An oil cylinder strokes a grinding machine's 700 kg table at up to 92 mm/s. This part closes its rod end and holds it down.
- Datum: the tube's end face and axis.
- Tube: bore 50, outside 57.96 over its last 14, with an O-ring 6 from the end. Four M8 tie rods on a 52 square pull the cylinder together.
- Rod: 24.96, chromed. Its seal needs a seat 33 across and 5.5 deep, covered by a plate with three M5 screws on a 48 circle.
- The piston stops against this part. A nose on it, 33.86 across and 10 long, must trap oil to brake it.
- The floor is 45 below the axis, in a trough 130 wide; the table passes 65 above. Sixteen beyond the tube's end the floor has M10 threads 48 to each side, and between them a hole for a G3/8 hose fitting.
- Pressure up to 13.3 bar. Air must escape at the top through an M6 restrictor.
- 30 a year.

One block does everything: it seats the tube, guides the rod and holds its seal, brakes the piston and stands on the floor. It is milled from continuous-cast iron, which is dense enough for oil and a good bearing for a chromed rod.

The tube enters a 58 bore, 12 deep, with a chamfered mouth that lets the O-ring in unhurt. Beyond it a 34 bore takes the piston's nose with 0.07 mm all round, so oil is squeezed out slowly. The nose ends 10 in. The 10 mm oil way from the port underneath starts at 11, so it is never covered.

The rod then has 16.5 of plain guide before its seal.

Oil reaches out to the 58 bore and pushes the head off with 1.33 x 2151 = 2860 N, or 715 N for each tie rod. Braking loads them harder. The trapped oil must hold the 1960 N with which 10 bar drives the piston, and take the table's 2.96 J, which adds 2960 N even if it stops within 1 mm. On the 1063 mm² round the nose that makes 4.63 N/mm², which pushes the head off with 4.63 x 1742 = 8070 N. Each M8 tie rod then carries 2020 N, or 55 N/mm², and holds. Their threads are 18 deep. Feet 12 thick and 120 across fit the trough and take the M10 screws. A 4 mm drilling leads air from the crown of the bore to the restrictor.

The model, in build123d:

```python
"""Cylinder head."""

from math import acos, cos, radians, sin, tan
from build123d import *

X = Vector(1, 0, 0)
Z = Vector(0, 0, 1)
CUT = Mode.SUBTRACT
LEAD_IN = 2
LEAD_IN_ANGLE = 30
TROUGH_FLOOR = 625
CYLINDER_Z = 670
CYLINDER_BORE = 50
ROD_D = 25
TUBE_SEAT = 58
TIE_SQUARE = 52
CYLINDER_HEAD, CYLINDER_PORT, CYLINDER_BLEED, BLEED_D = (-12, 44), 16, 8, 4  # outward from the tube's end
CUSHION_D = 34
G18, G14, G38, G12, G34, UNF34 = 9.73, 13.16, 16.66, 20.96, 26.44, 19.05  # pipe threads to ISO 228, and 3/4-16
PITCH = {4: 0.7, 5: 0.8, 6: 1, 8: 1.25, 10: 1.5, 12: 1.75, 16: 2, 24: 3, G18: 0.907, G14: 1.337, G38: 1.337, G12: 1.814, G34: 1.814, UNF34: 1.588}
CLEARANCE = {4: 4.5, 5: 5.5, 6: 6.6, 8: 9, 10: 11, 12: 13.5, 16: 17.5}


def point(axis, at, level):
    """The point at a level along an axis; at is (y, z) across X, (x, z) across Y and (x, y) across Z."""
    u, v = at[:2]
    return Vector({"X": (level, u, v), "Y": (u, level, v), "Z": (u, v, level)}[axis])


def polar(centre, radius, angle):
    return centre[0] + radius * cos(radians(angle)), centre[1] + radius * sin(radians(angle))


def ring_of(centre, radius, count, start=0):
    return [polar(centre, radius, start + 360 * k / count) for k in range(count)]


def grid(us, vs):
    return [(u, v) for u in us for v in vs]


def about(middle, width):
    return middle - width / 2, middle + width / 2


def mid(span):
    return (span[0] + span[1]) / 2


def along(at, way, turn=0):
    """The place of a piece whose own z points this way; its own x points along Z, or along X if this way itself lies along Z."""
    way = Vector(way).normalized()
    side = X if abs(way.Z) > 0.999 else Z - way * way.Z
    return Location(Plane(origin=at, x_dir=side, z_dir=way)) * Rot(0, 0, turn)


def rounded_path(corners, radii, closed=True):
    """Lines and tangent arcs through the corners."""
    ends, edges = [], []
    for k, (here, r) in enumerate(zip(corners, radii)):
        if not r:
            ends.append((here, None, here))
            continue
        back, on = (corners[k - 1] - here).normalized(), (corners[(k + 1) % len(corners)] - here).normalized()
        half = acos(back.dot(on)) / 2
        ends.append((here + back * (r / tan(half)), here + (back + on).normalized() * (r / sin(half) - r), here + on * (r / tan(half))))
    for k, (first, crown, last) in enumerate(ends):
        if crown is not None:
            edges.append(Edge.make_three_point_arc(first, crown, last))
        following = ends[(k + 1) % len(ends)][0]
        if (closed or k + 1 < len(ends)) and (following - last).length > 1e-5:
            edges.append(Edge.make_line(last, following))
    return Wire(edges)


def sketch(axis, outline, level):
    """A face across an axis; each corner of the outline is (u, v) or (u, v, radius)."""
    return Face(rounded_path([point(axis, p, level) for p in outline], [p[2] if len(p) > 2 else 0 for p in outline]))


def prism(axis, outline, span, mode=Mode.ADD):
    extrude(sketch(axis, outline, min(span)), amount=abs(span[1] - span[0]), dir=point(axis, (0, 0), 1), mode=mode)


def rounds(axis, places, d, span, mode=Mode.ADD):
    """Bosses or bores along an axis."""
    with Locations(*[along(point(axis, at, mid(span)), point(axis, (0, 0), 1)) for at in places]):
        Cylinder(d / 2, abs(span[1] - span[0]), mode=mode)


def turned(profile, place=Location(), mode=Mode.ADD):
    """A profile of (radius, z) or (radius, z, corner radius), revolved about the z of a place."""
    revolve(place * sketch("Y", profile, 0), Axis.Z.located(place), mode=mode)


def tapped(place, d, depth):
    """A blind thread down the z of a place, with the tap drill's run-out."""
    core = (d - PITCH[d]) / 2
    floor = depth + 3 * PITCH[d]
    turned([(0, 0), (d / 2, 0), (d / 2, -depth), (core, -depth), (core, -floor), (0, -floor - 0.6 * core)], place, CUT)


def drilled(place, d, depth):
    """A blind hole down the z of a place, with the drill's point."""
    turned([(0, 0), (d / 2, 0), (d / 2, -depth), (0, -depth - 0.3 * d)], place, CUT)


def port(place, size, d, depth):
    """A pipe thread, and the drilling that leads on from it."""
    tapped(place, size, 10 if size == G18 else 14)
    drilled(place, d, depth)


def lead_in(place, d, depth=LEAD_IN, angle=LEAD_IN_ANGLE):
    """The chamfer at the mouth of a bore that runs down the z of a place."""
    turned([(0, 0), (d / 2 + depth * tan(radians(angle)), 0), (d / 2, -depth), (0, -depth)], place, CUT)


def seats(way, places, level):
    """Seats on a face that looks along "+X", "-Z" and so on."""
    return [along(point(way[1], at, level), point(way[1], (0, 0), int(way[0] + "1"))) for at in places]


BLEED = along((35, 0, CYLINDER_BLEED), X)
TIE_RODS = grid(about(0, TIE_SQUARE), about(0, TIE_SQUARE))
GLAND_HOLES = ring_of((0, 0), 24, 3)
ROD_SEAL_D = 33


def cylinder_head():
    """A block on two feet that takes an end of the tube, with its port underneath; x is up."""
    sole = TROUGH_FLOOR - CYLINDER_Z
    half = [(sole, 60), (sole + 12, 60), (sole + 12, 35), (35, 35, 3)]
    prism("Z", half + [(p[0], -p[1], *p[2:]) for p in half[::-1]], CYLINDER_HEAD)
    rounds("Z", [(0, 0)], TUBE_SEAT, (CYLINDER_HEAD[0], 0), CUT)
    lead_in(along((0, 0, CYLINDER_HEAD[0]), -Z), TUBE_SEAT)
    rounds("Z", [(0, 0)], CUSHION_D, (0, CYLINDER_PORT + 6), CUT)
    drilled(along((CYLINDER_BORE / 2 - 2, 0, 0), -Z), BLEED_D, CYLINDER_BLEED + 3)  # air bleeds from the crown of the bore through a restrictor
    tapped(BLEED, 6, 9)
    port(along((sole, 0, CYLINDER_PORT), -X), G38, 10, 34)
    rounds("X", grid((-48, 48), [CYLINDER_PORT]), CLEARANCE[10], (sole, sole + 12), CUT)


inner, outer = CYLINDER_HEAD
with BuildPart() as head:
    cylinder_head()
    rounds("Z", [(0, 0)], ROD_D, CYLINDER_HEAD, CUT)
    rounds("Z", [(0, 0)], ROD_SEAL_D, (outer - 5.5, outer), CUT)  # seat of the rod seal
    for place in seats("-Z", TIE_RODS, inner):
        tapped(place, 8, 18)
    for place in seats("+Z", GLAND_HOLES, outer):
        tapped(place, 5, 11)

result = head.part
```
